The hollow bow of an ABS wing needs a removable cover underneath. The wing belongs to an underwater vehicle that moves at up to 1 m/s and is handled on deck.

Datum: the front of the cover's seat, on the centre line. The seat is a flat rebate 2 mm deep. Its corners, mirrored about the centre line, are (0, 40) with radius 8, (45, 72) with radius 280 and (279, 154) with radius 43; from there the edge heads for (398, 351). The next skin begins at 284. Four M4 screws come down through the wing at (24, ±47) and (217, ±124), and take lock nuts below the cover.

The bow must flood as the vehicle dives and drain when it is lifted. Air temperature runs from -5 to 45 °C. Two covers a year.

Only four screws hold a cover 283 mm long and 324 mm wide at its aft end, and nothing bonds its edges. It has to be stiff at 2 mm, the depth of the seat. Sheet 5052-H32 is some thirty times stiffer than ABS of that thickness, and it stands up to seawater under paint.

Aluminium expands less than the ABS wing. Over 124 mm and 25 °C the difference is about 0.2 mm, and the 5 mm holes give an M4 screw 0.5 mm each way.

The outline is laser-cut 0.4 mm inside the seat, with room for paint. Two 10 mm holes on the centre line, at 84 and 224 mm, flood and drain the bow. The lower edge stays exposed to hands, so it gets a 0.3 mm chamfer on the router after cutting.

The part in CadQuery (millimetres):

```python
"""Bow plate. x runs aft from the vehicle's nose, which lies 216 mm ahead of the brief's datum; z runs up from the plate's underside."""

import cadquery as cq

SKIN_T = 2
SKIN_Y = 351
EDGE_BREAK = 0.3  # of the bow plate's open edge
SKIN_X = (216, 500)  # bow plate
BOW_SCREWS = ((240, 47), (433, 124))
SIDES = (1, -1)

BOW_CORNERS = ((SKIN_X[0], 40, 8), (261, 72, 280), (495, 154, 43))  # x, y, radius

BOW_SPOTS = [(x, s * y) for x, y in BOW_SCREWS for s in SIDES]

# The seat of the bow plate, just inside the rounded lower edge
half = [(x, y) for x, y, _ in BOW_CORNERS] + [(614, SKIN_Y)]
seat = (
    cq.Workplane("XY")
    .polyline(half + [(x, -y) for x, y in reversed(half)])
    .close()
    .extrude(SKIN_T)
)
for x, _, radius in BOW_CORNERS:
    seat = seat.edges("|Z").filter(lambda e: abs(e.Center().x - x) < 0.01).fillet(radius)

# The plate clears its seat by 0.4 and ends at the seam with the belly skin
plate = (
    seat.faces(">Z")
    .wires()
    .toPending()
    .offset2D(-0.4)
    .extrude(-SKIN_T, combine=False)
    .intersect(
        cq.Workplane("XY").box(SKIN_X[1] - 0.2, 800, SKIN_T, centered=(False, True, False))
    )
)
plate = plate.faces("<Z").edges().chamfer(EDGE_BREAK)

holes = (
    cq.Workplane("XY")
    .pushPoints([(300, 0), (440, 0)])
    .circle(5)  # floods and drains the bow
    .extrude(SKIN_T)
    .pushPoints(BOW_SPOTS)
    .circle(2.5)
    .extrude(SKIN_T)
)

result = plate.cut(holes)
```
